In an electric cylinder whose motor lies beside its ball screw, this part carries the motor, clamped between a belt housing and the screw's bearing block; 120 a year. From the screw's axis, the motor's lies at y −131.8 mm and must shift 3 mm each way against a belt pull of 1 kN: its flange is 130 mm square, with a 110 × 5 mm pilot and four M8 screws on 145 mm, threaded into a loose yoke on the belt side, 10 mm thick, with 18 mm arms and a 14 mm bar 41 mm beyond the motor's axis, drawn by an M5 screw. The block has a 75 mm pilot and M6 threads at (±47, 0), M10 bolts pass at (±15, ±44.5), and the housing, 130 mm wide from y 62 to −201, takes 6 mm dowels at (58.5, 40) and (−58.5, −55) and M6 screws at (±25, −193).

The motor must slide for belt tension yet clamp firmly, and its screws can be reached only from its own side. The thread therefore sits in the yoke, which slides in a pocket in this plate.

The pocket is 10.5 mm deep, so the yoke never stands proud toward the belt. Another 5.5 mm remains for the screws to clamp, which makes the plate 16 mm thick. The pilot hole is 110.2 mm wide and 6 mm longer than wide; the M8 holes are slots of 9 × 15 mm. The M5 screw enters from the end face, its head sunk.

The arms' pockets leave 4.2 mm of wall at the long edges. S235 suits that and takes the M6 threads. The plate is milled in three set-ups to the housing's outline. Dowel holes of 5.98 mm hold their dowels by a press fit, and the 75 mm bore centres the plate on the block.

CAD program (CadQuery, mm):

```python
"""Motor plate."""

import math
import cadquery as cq

EDGE = 0.5  # broken edges
METRIC = {4: (0.7, 4.5, 8, 4.5), 5: (0.8, 5.5, 10, 5.5), 6: (1, 6.6, 11, 7), 8: (1.25, 9, 15, 9), 10: (1.5, 11, 17, 11), 14: (2, 15.5, 24, 15), 20: (2.5, 22, 33, 21)}
MOTOR_PLATE_Z = 127
SEAT_Z = 143
HOUSING_W, HOUSING_NOSE, HOUSING_TAIL, HOUSING_CORNER = 130, 62, 201, 2
LONG_BOLT_X = 15
HOUSING_SCREWS = [(-25, -193), (25, -193)]
PLATE_SCREWS = [(-47, 0), (47, 0)]
DOWEL_D = 6
DOWEL_PRESS = 0.02
DOWELS = [(58.5, 40), (-58.5, -55)]
PORT_PITCH = 89
SEAT_PILOT_D = 75
BELT_PITCH = 8
BELT_TEETH = 58
PULLEY_TEETH = 28
MOTOR_TEETH = 22
TENSION = 3  # the motor slides so far each way
YOKE_T, YOKE_ARM_W, YOKE_BAR_W, YOKE_BAR_Y, YOKE_PLAY, TENSION_SINK_D = 10, 18, 14, -41, 0.5, 9
MOTOR_PILOT_D = 110
MOTOR_PCD = 145
LONG_BOLTS = [(i * LONG_BOLT_X, j * PORT_PITCH / 2) for i in (-1, 1) for j in (-1, 1)]
PITCH_R, MOTOR_PITCH_R = (teeth * BELT_PITCH / (2 * math.pi) for teeth in (PULLEY_TEETH, MOTOR_TEETH))
BELT_FREE = (BELT_TEETH - (PULLEY_TEETH + MOTOR_TEETH) / 2) * BELT_PITCH
CENTRES = (BELT_FREE + math.sqrt(BELT_FREE ** 2 - 8 * (PITCH_R - MOTOR_PITCH_R) ** 2)) / 4
MOTOR_BOLTS = [(i * MOTOR_PCD / 8 ** 0.5, j * MOTOR_PCD / 8 ** 0.5) for i in (-1, 1) for j in (-1, 1)]

YOKE_SPAN, TENSION_Z = MOTOR_PCD / 2 ** 0.5, YOKE_PLAY + YOKE_T / 2

height = SEAT_Z - MOTOR_PLATE_Z
slots = [(x, y - CENTRES) for x, y in MOTOR_BOLTS]
pilot_d = MOTOR_PILOT_D + 0.2
arm_w = YOKE_ARM_W + 2 * YOKE_PLAY

plate = (
    cq.Workplane("XY")
    .moveTo(0, (HOUSING_NOSE - HOUSING_TAIL) / 2)
    .rect(HOUSING_W, HOUSING_NOSE + HOUSING_TAIL)
    .extrude(height)
    .edges("|Z")
    .fillet(HOUSING_CORNER)
)
plate = (
    plate.pushPoints([(0, -CENTRES)])
    .slot2D(2 * TENSION + pilot_d, pilot_d, 90)
    .cutBlind(height)
    .pushPoints(slots)
    .slot2D(2 * TENSION + METRIC[8][1], METRIC[8][1], 90)
    .cutBlind(height)
)

# the yoke slides here
plate = (
    plate.pushPoints([(-YOKE_SPAN / 2, -CENTRES), (YOKE_SPAN / 2, -CENTRES)])
    .slot2D(YOKE_SPAN + 2 * TENSION + arm_w, arm_w, 90)
    .cutBlind(YOKE_T + YOKE_PLAY)
    .pushPoints([(0, YOKE_BAR_Y - CENTRES)])
    .rect(YOKE_SPAN, YOKE_BAR_W + 2 * TENSION)
    .cutBlind(YOKE_T + YOKE_PLAY)
)
plate = (
    plate.faces("<Y")
    .workplane(origin=(0, 0, TENSION_Z))
    .cboreHole(METRIC[5][1], TENSION_SINK_D, METRIC[5][3], HOUSING_TAIL - CENTRES)
)

plate = (
    plate.faces(">Z")
    .workplane(origin=(0, 0, 0))
    .cskHole(SEAT_PILOT_D, SEAT_PILOT_D + 2 * EDGE, 90)
)
for points, size in ((LONG_BOLTS, METRIC[10][1]), (DOWELS, DOWEL_D - DOWEL_PRESS), (HOUSING_SCREWS, 6)):
    plate = plate.faces(">Z").workplane(origin=(0, 0, 0)).pushPoints(points).hole(size)
plate = (
    plate.faces("<Z")
    .workplane(origin=(0, 0, 0))
    .pushPoints(PLATE_SCREWS)
    .cboreHole(METRIC[6][1], METRIC[6][2], METRIC[6][3])
)

result = plate
```
